A two-bladed folding propeller needs its blade pivots held at their upper ends as well as by the hub below. The pivots are 10 mm steel sleeves, 50 mm apart and 10.2 mm tall, standing on the hub; an M4 × 20 button-head bolt goes down through each into 5 mm of hub thread. Round each sleeve lies an 18 mm rubber washer, 2 mm thick, which must be squeezed to 1.7 mm to give the blades folding friction. At 5,000 rpm each blade pulls outward with about 1.3 kN, 4.25 mm above the hub. The part spins in spray and dust, so it should be light and symmetrical. Yearly need: 600.

By leverage, the upper end of each sleeve takes 4.25 / 10.2 of the blade's pull, about 550 N. The two pulls oppose each other, so a straight bar between the bolts is the shortest path. I mill it from 7075-T6 flat bar, which keeps it strong and light.

The bar is 2 mm thick and 13 mm wide, with 19 mm round pads that cover the 18 mm rubber washers. A rib 8 mm wide and 1.5 mm high runs along the top. It stiffens the bar against bending and gives the 7.6 mm bolt heads a flat seat. At a bolt hole 35 mm² remain, so the direct stress is about 16 MPa.

The underside is flat. It lands on the sleeves, so tightening the bolts harder cannot squeeze the rubber further. With 3.5 mm under the heads, the M4 × 20 bolts pass through all of the hub's thread and stand out by 1.3 mm. The holes are 4.2 mm, to hold the pivots closely in place.

The model, in build123d:

```python
"""Prop bridge."""

from build123d import *

BLADE_X = 25
BOLT_HOLE = 4.2
BRIDGE_T, BRIDGE_W, BRIDGE_PAD, BRIDGE_RIB, BRIDGE_RIB_W = 2, 13, 19, 1.5, 8
UP = (Align.CENTER, Align.CENTER, Align.MIN)
CUT = Mode.SUBTRACT
Z = Vector(0, 0, 1)


def aim(at, way):
    """A place whose z points that way."""
    return Location(Plane(origin=at, z_dir=way))


def boss(at, way, d, length, mode=Mode.ADD):
    with Locations(aim(at, way)):
        Cylinder(d / 2, length, align=UP, mode=mode)


def hole(at, way, d, depth):
    boss(at, way, d, depth, CUT)


def prism(face, start, end, plane=Plane.XY, mode=Mode.ADD):
    extrude(plane.offset(start) * face, end - start, dir=plane.z_dir, mode=mode)


def bridge_outline():
    with BuildSketch() as plan:
        Rectangle(2 * BLADE_X, BRIDGE_W)
        with Locations((-BLADE_X, 0), (BLADE_X, 0)):
            Circle(BRIDGE_PAD / 2)
        fillet([v for v in plan.vertices() if abs(abs(v.Y) - BRIDGE_W / 2) < 0.01], 5)
    return plan.sketch


with BuildPart() as bridge:
    prism(bridge_outline().face(), 0, BRIDGE_T)
    with BuildSketch(Plane.XY.offset(BRIDGE_T)):
        SlotCenterToCenter(2 * BLADE_X, BRIDGE_RIB_W)
    extrude(amount=BRIDGE_RIB)
    for side in (1, -1):
        hole((side * BLADE_X, 0, 0), Z, BOLT_HOLE, BRIDGE_T + BRIDGE_RIB)

result = bridge.part
```
